A service robot's upper body comes down from above onto its chassis, and this part joins the two mast lengths where they meet end to end with a nominal 2 mm gap. Both are 40 x 40 mm aluminium profile with 8 mm slots for M6 slot nuts and 4 mm corner radii; the upper one has to be guided into line as it descends, its height is set elsewhere and varies a little, and only the rear face can be reached with a driver. A battery stands 7 mm behind that face, its top 33.5 mm below the middle of the gap, and is lifted past the joint when it is changed. Measured from the middle of the gap, other brackets begin 55 mm below and 54 mm above; the figure stands on feet only a little behind the mast, so a backward push at its head pulls the joint apart with about 1 kN, and three are needed a year.

The part has two jobs, to guide the upper mast and then to hold it, and a U of sheet does both. Its web lies on the rear face, where the screws can be reached. Its legs reach 25 mm along the mast's sides, with 0.6 mm of clearance each side, so the descending profile is steered without jamming.

It is 100 mm long, 50 mm each way, which stays clear of the brackets above and below. Four 6.6 mm holes lie 12 and 38 mm from the middle, two for each length. Their screws need button heads (ISO 7380): web and head then take 6.3 of the 7 mm to the battery, where a cap head would take 9 mm and strike it. The lowest screw lies behind the battery, so the lower two are tightened before it goes in. The slot nuts slide, so the upper mast can settle at its own height before its two screws are tightened.

The joint then holds by friction. Two M6 screws at 5 kN each and a friction of 0.15 hold 1.5 kN against 1 kN, so they must be tightened by torque. Laser-cut 3 mm S235, bent twice and zinc plated, needs no tooling. The legs' free corners are rounded to 8 mm.

The part in CadQuery (millimetres):

```python
"""Mast splice. Its legs guide the upper mast as the figure is lowered.

The origin lies on the mast's rear face at the middle of the gap; Y runs up the mast and Z points backward.
"""

import cadquery as cq

PLAY = 0.3
MAST_W = 40  # 40 x 40 profile, slot 8
SPLICE_T = 3
SPLICE_L = 100
SPLICE_LEG = 28
SPLICE_HOLES = (12, 38)
CLEARANCE = {2.5: 2.9, 3: 3.4, 4: 4.5, 5: 5.5, 6: 6.6, 8: 9}


def rounded_block(width, height, radius):
    """A block standing on the level of the leg ends, with its two upper long edges rounded."""
    return (
        cq.Workplane("XY", origin=(0, 0, SPLICE_T - SPLICE_LEG))
        .box(width, SPLICE_L, height, centered=(True, True, False))
        .edges("|Y and >Z")
        .fillet(radius)
    )


leg = (MAST_W + SPLICE_T) / 2 + 2 * PLAY
outside = rounded_block(2 * leg + SPLICE_T, SPLICE_LEG, 2 * SPLICE_T)
inside = rounded_block(2 * leg - SPLICE_T, SPLICE_LEG - SPLICE_T, SPLICE_T)

splice = (
    outside.cut(inside)
    .edges("|X and <Z")
    .fillet(8)
    .faces(">Z")
    .workplane(origin=(0, 0, 0))
    .pushPoints([(0, side * along) for along in SPLICE_HOLES for side in (-1, 1)])
    .hole(CLEARANCE[6])
)

result = splice
```
